A robot's tool shaft is turned by a ball spline nut, and this hub carries that nut in its bearings. Heights count from the hub's lower face.

The nut has a 31 mm body that goes up through the hub. Its 51 mm flange bears on the lower face, with four M4 screws on a 40 circle entering 7.4. A belt pulley sits on top, with four M4 screws on the same circle and angles, and its 54 mm neck presses on the upper bearing's inner ring at +23. Two angular contact bearings, 50 × 65 × 7, stand at +3 and +16 with a 6 mm spacer between. The housing's opening under the lower bearing is 61 across and 3 high.

Torque peaks at 7 N m. A fast swing with 5 kg on the lowered shaft tilts the hub with 51 N m, and the bearings' lines of load are 40 apart. The nut's face must be parallel to the bearing shoulder within ±0.02. Yearly need: 600.

The nut must run true to the bearings, so the 31 H6 bore and the bearing seat are turned in one chucking. The seat is then ground to 50 k5.

Between bore and seat there are only 9.5 mm of wall, with M4 threads in the middle of it. They leave 2.5 inside and 3 outside. I choose 7075-T6 for its strength there; it also keeps the turning mass low. The four threads run right through, so nut and pulley use the same holes from opposite ends. Their screws take 7.4 and about 7 of the length and don't meet.

A flange 60 across nearly fills the 61 opening. At +2.5 it steps in to 54, so that only the inner ring rests on it, at +3.

The hub ends at +22.6, 0.4 below the top of the bearing stack. Without that gap the pulley would seat on the hub and leave the rings loose. The tilting load puts 51 / 0.04 = 1.3 kN on each bearing.

CAD program (FreeCAD, mm):

```python
"""Spline hub."""

import math
import FreeCAD as App
import Part
from FreeCAD import Vector

LEAD_IN = 0.5
OVERSIZE = {10: 0.006, 50: 0.01}  # of a bearing's journal, ground to k5
SLEEVE_D = 31
SLEEVE_PCD = 40
HUB_BEARING = (50, 65, 7)
HUB_SPACER_L = 6
HUB_FLOOR, HUB_WAY_D, HUB_SHOULDER_D, HUB_GAP = 3, 61, 54, 0.4  # the gap lets the screws clamp the rings
HUB_L, HUB_JOURNAL_D = HUB_FLOOR + 2 * HUB_BEARING[2] + HUB_SPACER_L, HUB_BEARING[0] + OVERSIZE[HUB_BEARING[0]]


def polar(radius, angle):
    return radius * math.cos(math.radians(angle)), radius * math.sin(math.radians(angle))


def bolt_circle(pcd, count, start=0):
    return [polar(pcd / 2, start + 360 * k / count) for k in range(count)]


def section(points):
    """The half section (radius, height) of a round piece."""
    corners = [Vector(r, 0, z) for r, z in points]
    return Part.Face(Part.makePolygon(corners + corners[:1]))


def broken(points):
    """The corners (radius, height, chamfer) as a plain outline."""
    outline = []
    for k, (r, z, *edge) in enumerate(points):
        for other in (points[k - 1], points[(k + 1) % len(points)]) if edge else (None,):
            share = edge[0] / math.dist((r, z), other[:2]) if edge else 0
            outline.append((r + (other[0] - r) * share, z + (other[1] - z) * share) if edge else (r, z))
    return outline


SLEEVE_SCREWS = bolt_circle(SLEEVE_PCD, 4, 45)
SPLINE_HUB = [(SLEEVE_D / 2, 0, LEAD_IN), (HUB_WAY_D / 2 - 0.5, 0, LEAD_IN), (HUB_WAY_D / 2 - 0.5, HUB_FLOOR - 0.5),
              (HUB_SHOULDER_D / 2, HUB_FLOOR - 0.5), (HUB_SHOULDER_D / 2, HUB_FLOOR), (HUB_JOURNAL_D / 2, HUB_FLOOR),
              (HUB_JOURNAL_D / 2, HUB_L - HUB_GAP, LEAD_IN), (SLEEVE_D / 2, HUB_L - HUB_GAP, LEAD_IN)]

hub = section(broken(SPLINE_HUB)).revolve(Vector(0, 0, 0), Vector(0, 0, 1), 360)
hub = hub.cut([Part.makeCylinder(4 / 2, HUB_L, Vector(x, y, 0)) for x, y in SLEEVE_SCREWS])

result = hub
Part.show(result)
```
